Please design the moving shoe of a slewing brake. An air cylinder pushes it down on the rim of a disc, 236 mm in radius, through a friction lining.

All distances are from the disc's axis, along the caliper's centreline. The lining is 36 mm wide and 24 mm long, centred at 223 mm, and is glued under the shoe. The cylinder's rod ends in an M16 thread, 14 mm long, at 269 mm. Two bronze bushes, 22 mm outside and 40 mm long, sit at 252 mm, 27 mm either side of the centreline. They slide on fixed pins and are flush with the shoe's top. Upright bars leave 95 mm free on each side.

The rod pushes 2.1 kN, and the lining drags sideways with up to 0.6 kN. Dusty, indoors. 40 a year.

The rod stands further out than the lining, so push and reaction are 46 mm apart. The shoe has to carry that bending to the bushes.

It is a block of S235 plate, 15 mm thick, laser-cut to 92 × 75 mm with 6 mm corners. The weakest section runs through the two bush holes, where 48 mm of width is left. There 2,062 N × 29 mm = 60 N m acts on 1,800 mm³, or 33 MPa. The shoe stays stiff, so the lining wears evenly.

15 mm also gives the rod's M16 thread its full 14 mm. The thread goes right through.

The bushes press into 22 mm holes, finished after cutting, and hang 25 mm below the shoe, past the rim. At that spacing they clear the disc by 6 mm. The inner edge of the shoe ends level with the lining, so the lining is backed over its whole area.

The model, in build123d:

```python
"""Brake shoe. Slides on two pins in long bushes, which take the braking force and the moment of the lining, so that the rod only pushes."""

from build123d import *

LINING = (36, 24, 9.8)
LINING_Y = 223
BRAKE_Y = 269
SHOE_W = 92
SHOE_T = 15
SHOE_OUT = 286
SHOE_PINS = [(-27, -252), (27, -252)]
SHOE_BUSH = (22, 40)

inner = LINING_Y - LINING[1] / 2
with BuildPart() as shoe:
    with BuildSketch():
        with Locations((0, -(inner + SHOE_OUT) / 2)):
            RectangleRounded(SHOE_W, SHOE_OUT - inner, 6)
        with Locations((0, -BRAKE_Y)):
            Circle(16 / 2, mode=Mode.SUBTRACT)
        with Locations(*SHOE_PINS):
            Circle(SHOE_BUSH[0] / 2, mode=Mode.SUBTRACT)
    extrude(amount=SHOE_T)

result = shoe.part
```
